Each drive wheel of our delivery robot trails on a sprung arm; design that arm, 600 a year. Datum: axle centre, on the arm's mid-plane; x rearward, z up, mm.

- Pivot at x −90, z 27: two pressed-in bushes, Ø14 × 12 with 1 mm flanges, between brackets 34.6 apart.
- Motor shaft Ø16, two level flats 14 apart. A clamp block closes on it from below with four M6 screws at x ±14, y ±8. The wheel must come out downward.
- Spring seat Ø32 at x 70, standing on z −10, held by an M6 screw from above.
- Rubber stops Ø20, lower faces at z 33, centred at x −3 and −142, must end the swing at 6.5 degrees each way.
- Keep between z −25 and 48.

Loads: spring 176 N at full bump; motor torque 10 N m; wheel load up to 500 N, 45 mm to one side.

Pivot bore and shaft seat must lie parallel, or the wheel toes in. I mill the arm from 6061-T6 flat bar, 32 mm wide to suit the brackets. 

The profile follows its contacts. A nose runs forward under one stop, a raised eye surrounds the pivot, and a flat top meets the other stop almost above the axle, so hard bumps go straight up. A 12 mm tail carries the spring. The heights of nose and top, 26 and 22, let the stops' far edges touch at 6.5 degrees.

The shaft slot opens downward and is 13.5 mm deep. The 14 mm flats stand 0.5 mm proud, so the clamp squeezes the shaft, not the arm.

Above the slot 15 mm remain. The clamp loads them most: tightened to 10 N m, each M6 screw pulls with about 10 kN, and the two on either side, 12 mm out from where the flat bears, bend this bridge with 240 N m, which gives 200 MPa. The spring's 176 × 70 = 12.3 N m plus the motor's 10 N m add 19 MPa. The sum, 219 MPa, stays under the 240 MPa at which 6061-T6 may yield, but with little to spare, so the screws get 10 N m and no more. The clamp's threads are 14 mm deep, over two diameters. Ahead of the slot, the wheel's 500 N at 45 mm gives about 4 MPa in twist.

The part in FreeCAD (millimetres):

```python
"""Swing arm. The motor shaft's flats stand 0.5 proud of the slot, so the clamp squeezes them."""

import FreeCAD as App
import Part
from FreeCAD import Vector

SIDES = (-1, 1)  # left, right
SHAFT_D = 16
SHAFT_FLATS = 14
PIVOT_X = -90
PIVOT_Z = 27
ARM_W = 32
ARM_LOW = -6.5
ARM_TOP = 22
ARM_ROOT_R = 10
ARM_NOSE_ZS, ARM_EYE, ARM_TAIL_ZS = (14, 26), 13, (-22, -10)
SHAFT_SLOT = SHAFT_D + 0.1
ARM_THREAD = 14
ARM_DRILL = 18
EDGE_BREAK = 0.5
CLAMP_L = 46
CLAMP_SCREWS = [(x, y) for x in (-14, 14) for y in (-8, 8)]
BUSH_D = 14
BUMP_X = -3
DROOP_X = -142
BUFFER_D = 20
SPRING_X = 70
SPRING_D = 32
ARM_XS = (DROOP_X - BUFFER_D / 2 - 2, SPRING_X + SPRING_D / 2)
FLIP = App.Rotation(Vector(1, 0, 0), 180)


def blind_threads(places, d, tap_drill, thread, drilled):
    """Tapped holes that go down -z from each place."""
    holes = []
    for place in places:
        for radius, depth in ((d / 2, thread), (tap_drill / 2, drilled)):
            hole = Part.makeCylinder(radius, depth, Vector(0, 0, 0), Vector(0, 0, -1))
            holes.append(hole.transformed(place.toMatrix()))
    return holes


ARM_OUTLINE = [  # clockwise from the nose, which meets the droop buffer, over the pivot's eye and the axle to the tail, which carries the spring
    (ARM_XS[0], ARM_NOSE_ZS[1]), (DROOP_X + BUFFER_D, ARM_NOSE_ZS[1]), (PIVOT_X - ARM_EYE, PIVOT_Z + ARM_EYE), (PIVOT_X + ARM_EYE, PIVOT_Z + ARM_EYE),
    (BUMP_X - BUFFER_D, ARM_TOP), (CLAMP_L / 2, ARM_TOP), (SPRING_X - SPRING_D / 2 - 6, ARM_TAIL_ZS[1]), (ARM_XS[1], ARM_TAIL_ZS[1]), (ARM_XS[1], ARM_TAIL_ZS[0]),
    (CLAMP_L / 2 + 21, ARM_TAIL_ZS[0]), (CLAMP_L / 2 + 5, ARM_LOW), (-CLAMP_L / 2 - 5, ARM_LOW), (ARM_XS[0], ARM_NOSE_ZS[0])]
ARM_ROOTS = [ARM_OUTLINE[k] for k in (1, 4, 6, 10)]

side = Part.makePolygon([Vector(x, -ARM_W / 2, z) for x, z in ARM_OUTLINE + ARM_OUTLINE[:1]])
arm = Part.Face(side).extrude(Vector(0, ARM_W, 0))
roots = [e for e in arm.Edges
         if any(e.CenterOfMass.distanceToPoint(Vector(x, 0, z)) < 0.001 for x, z in ARM_ROOTS)]
arm = arm.makeFillet(ARM_ROOT_R, roots)

arm = arm.cut(Part.makeBox(SHAFT_SLOT, ARM_W, SHAFT_FLATS, Vector(-SHAFT_SLOT / 2, -ARM_W / 2, -SHAFT_FLATS / 2)))

arm = arm.cut(Part.makeCylinder(BUSH_D / 2, ARM_W, Vector(PIVOT_X, -ARM_W / 2, PIVOT_Z), Vector(0, 1, 0)))  # H7 for the bushes
for s in SIDES:
    arm = arm.cut(Part.makeCone(BUSH_D / 2 + EDGE_BREAK, BUSH_D / 2, EDGE_BREAK,
                                Vector(PIVOT_X, s * ARM_W / 2, PIVOT_Z), Vector(0, -s, 0)))

clamp_places = [App.Placement(Vector(x, y, ARM_LOW), FLIP) for x, y in CLAMP_SCREWS]
for hole in blind_threads(clamp_places, 6, 5, ARM_THREAD, ARM_DRILL):
    arm = arm.cut(hole)

arm = arm.cut(Part.makeCylinder(3, ARM_TAIL_ZS[1] - ARM_TAIL_ZS[0] + 2, Vector(SPRING_X, 0, ARM_TAIL_ZS[0] - 1)))

result = arm.removeSplitter()
Part.show(result)
```
